Two of these wheels drive the tracks of an underwater pool cleaner, so 60,000 a year are wanted. From the track's inner edge outward, in mm, the wheel turns on a fixed plain bush between 1.9 and 23.5, which tapers from 30.5 diameter to 30 at its outer end, where a 40 disc keeps it on; fixed screw heads behind it reach to 1.4. The axle is 67.6 above the ground, and the track is 2.8 thick with 1.8 ribs outside and, inside, teeth at 9.2 pitch that are 3 high, 4.6 wide at the root and 22 long. A 12-tooth pinion of module 2.25, profile shift 0.35, runs 38.25 from the axle between 2.2 and 16, at 100 rpm, and on the left a second one drives a brush; the wheel must pass on 1.7 N m, and 5 N m at a stall, among sand and chlorinated water.

Both tooth counts follow from the neighbours. The axle's height less the rib and half the track leaves a pitch radius of 64.4 mm, which is 44 grooves at 9.2 mm. The pinion's centre distance gives a ring of 2 × 38.25/2.25 + 12 = 46 teeth, inside the same rim.

At a stall the teeth carry 5 N m/51.75 mm = 97 N over 12.8 mm of mesh. Glass-filled PBT keeps the ring round under that and hardly swells in water. Moulding forms grooves, gear and hub together.

The rim starts at 3.2 mm, which leaves 1.8 mm to the screw heads. A flange closes the outer ends of the grooves and keeps the track on. A 2.5 mm web with six spokes joins rim and hub; its openings let water and sand through. Forty-six pockets core out the gear teeth, which would otherwise be thick lumps that sink. The hub bears over 21 mm, against tilting.

CAD program (CadQuery, mm):

```python
"""Front wheel. Spoked, with the ring gear inside its rim.."""

import math
import cadquery as cq

WALL = 2.5
DRAFT_ANGLE = 0.7
DRAFT = math.tan(math.radians(DRAFT_ANGLE))
TOOTH_PITCH = 9.2
FRONT_TEETH = 44
TOOTH_ROOT, TOOTH_TIP = 4.6, 3
TRACK_Y = 161
TRACK_T = 2.8
TOOTH_H = 3
TOOTH_W = 22
FRONT_R = FRONT_TEETH * TOOTH_PITCH / (2 * math.pi)
WHEEL_IN, WHEEL_WEB, WHEEL_FLANGE, WHEEL_OUT = 2.2, 18, TOOTH_W + 0.5, 24.5  # from the track's inner edge
STUB_END = 184.5
HUB_BORE = 30.3
RIM_IN = WHEEL_IN + 1  # the front wheel's rim stands back from its hub, clear of the fixed screw heads behind it
MODULE = 2.25
SHIFT = 0.35
RING_TEETH = 46
BACKLASH = 0.4


def polar(r, angle, z):
    return cq.Vector(r * math.cos(math.radians(angle)), r * math.sin(math.radians(angle)), z)


def post(w0, w1, d, d_end):
    return cq.Solid.makeCone(d / 2, d_end / 2, abs(w1 - w0), cq.Vector(0, 0, w0), cq.Vector(0, 0, math.copysign(1, w1 - w0)))


def boss(root, tip, d):
    """A post that is d across at its tip, with draft."""
    return post(root, tip, d + 2 * DRAFT * abs(tip - root), d)


def grooved_wheel(pitch_r, teeth):
    """A wheel as a solid, with a groove for each tooth of the track."""
    def rim(z):
        less, points = DRAFT * (WHEEL_FLANGE - z), []
        r = pitch_r - TRACK_T / 2 - less
        mouth, floor = TOOTH_ROOT / 2 + 0.45 + less, TOOTH_TIP / 2 + 0.3 + less
        for k in range(teeth):
            for radius, across in [(r, -mouth), (r - TOOTH_H - 0.3, -floor), (r - TOOTH_H - 0.3, floor), (r, mouth)]:
                points.append(polar(radius, k * 360 / teeth + math.degrees(across / radius), z))
        return cq.Wire.makePolygon(points, close=True)

    flange_d = 2 * pitch_r - TRACK_T + 0.1
    body = cq.Solid.makeLoft([rim(WHEEL_IN), rim(WHEEL_FLANGE)], True)
    return cq.Workplane(obj=body).union(post(WHEEL_FLANGE, WHEEL_OUT, flange_d, flange_d - 0.6))


def involute_gear(teeth, root, tip, backlash, z0, z1):
    """Involute teeth of 20 degrees, one of them on +x, with draft toward z1.."""
    pitch, angle = MODULE * teeth / 2, math.radians(20)
    base = pitch * math.cos(angle)
    thickness = MODULE * (math.pi / 2 + 2 * SHIFT * math.tan(angle)) - backlash

    def involute(a):
        return math.tan(a) - a

    def rim(z):
        less, edges = DRAFT * (z - z0), []
        low, high = root - less, tip - less
        middle = (low + high) / 2

        def at(k, r, way):
            half = (thickness / 2 - less) / pitch + involute(angle) - involute(math.acos(base / r))
            return polar(r, k * 360 / teeth + way * math.degrees(half), z)

        for k in range(teeth):
            edges += [
                cq.Edge.makeThreePointArc(at(k, low, -1), at(k, middle, -1), at(k, high, -1)),
                cq.Edge.makeLine(at(k, high, -1), at(k, high, 1)),
                cq.Edge.makeThreePointArc(at(k, high, 1), at(k, middle, 1), at(k, low, 1)),
                cq.Edge.makeLine(at(k, low, 1), at((k + 1) % teeth, low, -1)),
            ]
        return cq.Wire.assembleEdges(edges)

    return cq.Solid.makeLoft([rim(z0), rim(z1)], True)


pitch, web_top = MODULE * RING_TEETH / 2, WHEEL_WEB + WALL
root = pitch + MODULE * (1.25 + SHIFT)

wheel = (
    grooved_wheel(FRONT_R, FRONT_TEETH)
    .cut(cq.Workplane("XY").circle(FRONT_R).extrude(RIM_IN))
    .cut(involute_gear(RING_TEETH, pitch - MODULE * (0.8 - SHIFT), root, -BACKLASH, WHEEL_IN, WHEEL_WEB))
    .cut(post(web_top, WHEEL_OUT, 2 * root + 3, 2 * root + 3.4))
)

# cores each tooth out
core = (
    cq.Workplane("XY", origin=(0, 0, WHEEL_OUT))
    .polyline([(-2.2, -0.9), (2.6, -1.7), (2.6, 1.7), (-2.2, 0.9)])
    .close()
    .extrude(-(WHEEL_OUT - RIM_IN - 2), taper=DRAFT_ANGLE)
    .val()
)
cores = (
    cq.Workplane("XY")
    .polarArray(root + 0.2, 180 / RING_TEETH, 360, RING_TEETH)
    .eachpoint(lambda loc: core.moved(loc))
)
wheel = wheel.cut(cores)

for end in (WHEEL_IN, STUB_END - TRACK_Y - 0.3):
    wheel = wheel.union(boss(WHEEL_WEB + 1, end, HUB_BORE + 4.8))
wheel = wheel.cut(post(WHEEL_OUT, WHEEL_IN, HUB_BORE, HUB_BORE + 2 * DRAFT * (WHEEL_OUT - WHEEL_IN)))

# windows between the spokes
windows = (
    cq.Sketch()
    .circle(pitch - 5)
    .circle(HUB_BORE / 2 + 7, mode="s")
    .rect(2 * pitch, 10, angle=0, mode="s")
    .rect(2 * pitch, 10, angle=120, mode="s")
    .rect(2 * pitch, 10, angle=240, mode="s")
)
wheel = wheel.cut(cq.Workplane("XY", origin=(0, 0, WHEEL_WEB)).placeSketch(windows).extrude(WALL))

result = wheel
```
